- Joins an exercise glove's air hose to the socket of a table-top pump, and is pushed in and pulled out by hand every day.
- From the socket's mouth inward: a latch 1.2 mm thick that closes to 6 mm diameter, then a smooth bore of 7 mm, to a depth of 10 mm.
- The hose is rubber, 7.5 mm outside with a 4 mm bore, and is tugged in use.
- Pressure swings between +120 and -80 kPa, and neither may leak.
- About 11 mL/s passes while the glove fills.
- Users may have weak or damp fingers.
- 50,000 are needed yearly.

Daily plugging calls for a slippery, tough plastic, so this is an acetal moulding.

The nose is 6.8 mm in diameter and 9 mm long, which leaves 1 mm to the socket's floor. Right at the grip's shoulder is a latch groove, 1.5 mm wide and 5.6 mm across its floor, so the latch drops in when the shoulder meets the socket.

A seal for both pressure and suction is an O-ring of 4.5 × 1.5 mm on a 4.6 mm floor. The 7 mm bore squeezes it by 0.3 mm, or 20%. The tip is chamfered to start it straight.

The grip is 10 mm across and 12 mm long, with four ribs for damp fingers. Behind it a 5.4 mm barb stretches the hose by 35% against tugs. The bore is 2.2 mm in the middle and widens to both ends, so two core pins draw.

The part in build123d (millimetres):

```python
"""Hose plug. Pushed into the pump unit's socket. A ribbed grip, and a nose with a groove for the latch and one for the O-ring. x runs from the grip's hose end toward the nose; the socket's mouth is at x = 12."""

from build123d import *

DRAFT = 1
BARB_L, BARB_CONE, BARB_TIP, BARB_D, BARB_NECK, AIR_D = 5.5, 3.5, 4.1, 4.8, 4.4, 2.2
HOSE_BARB = 0.3  # the hose is tugged: this is added to the radius of the barb's crest, and half of it to that of its neck
PLUG_D, PLUG_L, PLUG_NOSE_D, PLUG_NOSE_L, PLUG_RIBS = 10, 12, 6.8, 9, 4
GROOVE_D = 4.6
GROOVE_W = 2.1
LATCH_D, LATCH_W = 5.6, 1.5  # the groove for the socket's latch


def barb(shoulder, more=0):
    """Half of a barb's outline, (x, r), from its shoulder outward."""
    crest = shoulder + BARB_L - BARB_CONE
    return [(shoulder, (BARB_NECK + more) / 2), (crest - 0.3, (BARB_NECK + more) / 2), (crest, BARB_D / 2 + more), (shoulder + BARB_L, BARB_TIP / 2)]


def air_bore(start, length, d=AIR_D):
    """A passage that widens a little from the plane to its mouth, so that its core pin draws."""
    with BuildPart() as bore:
        with BuildSketch(start):
            Circle(d / 2)
        extrude(amount=length, taper=-DRAFT / 2)
    return bore.part


GROOVE_AT = PLUG_L + PLUG_NOSE_L - 3.5


def plug_bores():
    """From the grip to the nose, and to the barb."""
    middle = Plane.YZ.offset(PLUG_L / 2)
    return [air_bore(middle, PLUG_L / 2 + PLUG_NOSE_L), air_bore(-middle, PLUG_L / 2 + BARB_L)]


step, nose, end, floor = PLUG_L / (2 * PLUG_RIBS - 1), PLUG_NOSE_D / 2, PLUG_L + PLUG_NOSE_L, GROOVE_D / 2
ribs = [(step * (k + j), PLUG_D / 2 - k % 2) for k in range(2 * PLUG_RIBS - 1) for j in (0, 1)]
groove = [(GROOVE_AT + s * GROOVE_W / 2, r) for s, r in ((-1, nose), (-1, floor), (1, floor), (1, nose))]
bores = plug_bores()
with BuildPart() as plug:
    with BuildSketch():
        Polygon((-BARB_L, 0), (end, 0), (end, nose - 0.6), (end - 1, nose), *groove[::-1], (PLUG_L + LATCH_W, nose), (PLUG_L + LATCH_W, LATCH_D / 2), (PLUG_L, LATCH_D / 2),
                *ribs[::-1], *[(-x, r) for x, r in barb(0, HOSE_BARB)], align=None)
    revolve(axis=Axis.X)
    add(bores, mode=Mode.SUBTRACT)

result = plug.part
```
